- Passes a diesel engine's torque from a pack of flexible steel discs to a generator's shaft: 530 N m for an hour, with the engine's pulses on top.
- Stations count rearward from the engine's housing face. The disc pack and its spacer end at −33 mm, and the hub's front face carries them.
- A shoulder on the shaft stops the hub at +15 mm.
- The shaft between is 70.1 mm in diameter. Its key is 20 mm wide and 40 mm long, and stands 4.5 mm proud.
- Eight M16 bolts hold the discs, on a 130 mm circle. The first is 6° past the key, counter-clockwise seen from the rear. They reach 30.4 mm into the hub.
- The complete rotor, hub included, must pass a 434 mm mouth.
- Top speed is 2,000 rpm, for two minutes.
- Yearly need: 1,200.

Torque that pulses would soon hammer a key loose in a sliding fit. The hub is therefore shrunk on: its 70 mm bore is 0.1 mm smaller than the shaft. A key backs up the grip.

A shrink fit keeps the hub in tension round its bore. Ductile iron stands that better than grey iron, and it can be cast with the bore cored. The hub is then turned from both sides, drilled, tapped and broached.

It is 48 mm long, from the shaft's shoulder to the disc pack, so the shoulder sets where the discs stand. The outside is 178 mm, which leaves 16 mm of iron outside the M16 threads. About 17 mm remains between the keyway and the nearest thread.

Each bolt passes on 530 / 0.065 / 8 = 1.0 kN. The threads run right through, so taps and chips come out at the far side. Both rims have a 1 mm chamfer, and the bore has a lead-in at each end.

CAD program (build123d, mm):

```python
"""Coupling hub, drawn on its axis: z runs rearward from the front face, which stands at station -33, and the keyway points to +y."""

from math import radians, sin, tan
from build123d import *

DISC_X = -39.6
DISC_T = 1.2
DISCS = 3
HUB_D, HUB_END_X, HUB_PCD, HUB_BOLT_COUNT, HUB_BOLT_ANGLE = 178, 15, 130, 8, 6
SPACER_T = 3
SPACER_X = DISC_X + DISCS * DISC_T
HUB_X = SPACER_X + SPACER_T
HUB_L, HUB_CHAMFER = HUB_END_X - HUB_X, 1
HUB_SEAT_D = 70
SLIP = 0.04
LEAD_IN = (0.5, 1)
HUB_KEY = ((HUB_X + HUB_END_X) / 2, HUB_SEAT_D, 20, 12, 40, 7.5)


def outline(corners):
    """A face through corners (x, y) or (x, y, radius)."""
    spots, stops, edges = [Vector(c[0], c[1]) for c in corners], [], []
    for k, (corner, spot) in enumerate(zip(corners, spots)):
        if len(corner) == 2:
            stops.append((spot, spot))
            continue
        back, on = (spots[k - 1] - spot).normalized(), (spots[(k + 1) % len(spots)] - spot).normalized()
        half, r = radians(back.get_angle(on)) / 2, corner[2]
        stops.append((spot + back * (r / tan(half)), spot + on * (r / tan(half))))
        edges.append(Edge.make_three_point_arc(stops[-1][0], spot + (back + on).normalized() * (r / sin(half) - r), stops[-1][1]))
    edges += [Edge.make_line(stops[k - 1][1], stop[0]) for k, stop in enumerate(stops) if (stop[0] - stops[k - 1][1]).length > 1e-6]
    face = Face(Wire(edges))
    return face if face.normal_at().Z > 0 else -face


def turned(profile, mode=Mode.ADD):
    """Revolves corners (r, z) or (r, z, radius) about z."""
    revolve(Plane.XZ * outline(profile), Axis.Z, mode=mode)


def keyway(key):
    """The width of the keyway in a bore, and its top's distance from the axis."""
    _, d, w, h, _, sunk = key
    return w + SLIP, d / 2 + h - sunk + 0.3


def bore_line(d, start, end):
    """Corners (r, z) of a bore with a lead-in at each end."""
    return [(d / 2 + LEAD_IN[0], start), (d / 2, start + LEAD_IN[1]), (d / 2, end - LEAD_IN[1]), (d / 2 + LEAD_IN[0], end)]


HUB_RIM = [(HUB_D / 2 - HUB_CHAMFER, 0), (HUB_D / 2, HUB_CHAMFER), (HUB_D / 2, HUB_L - HUB_CHAMFER), (HUB_D / 2 - HUB_CHAMFER, HUB_L)]

with BuildPart() as part:
    turned([*HUB_RIM, *bore_line(HUB_SEAT_D, 0, HUB_L)[::-1]])
    Box(*keyway(HUB_KEY), HUB_L, align=(Align.CENTER, Align.MIN, Align.MIN), mode=Mode.SUBTRACT)
    with PolarLocations(HUB_PCD / 2, HUB_BOLT_COUNT, HUB_BOLT_ANGLE):
        Hole(16 / 2)

result = part.part
```
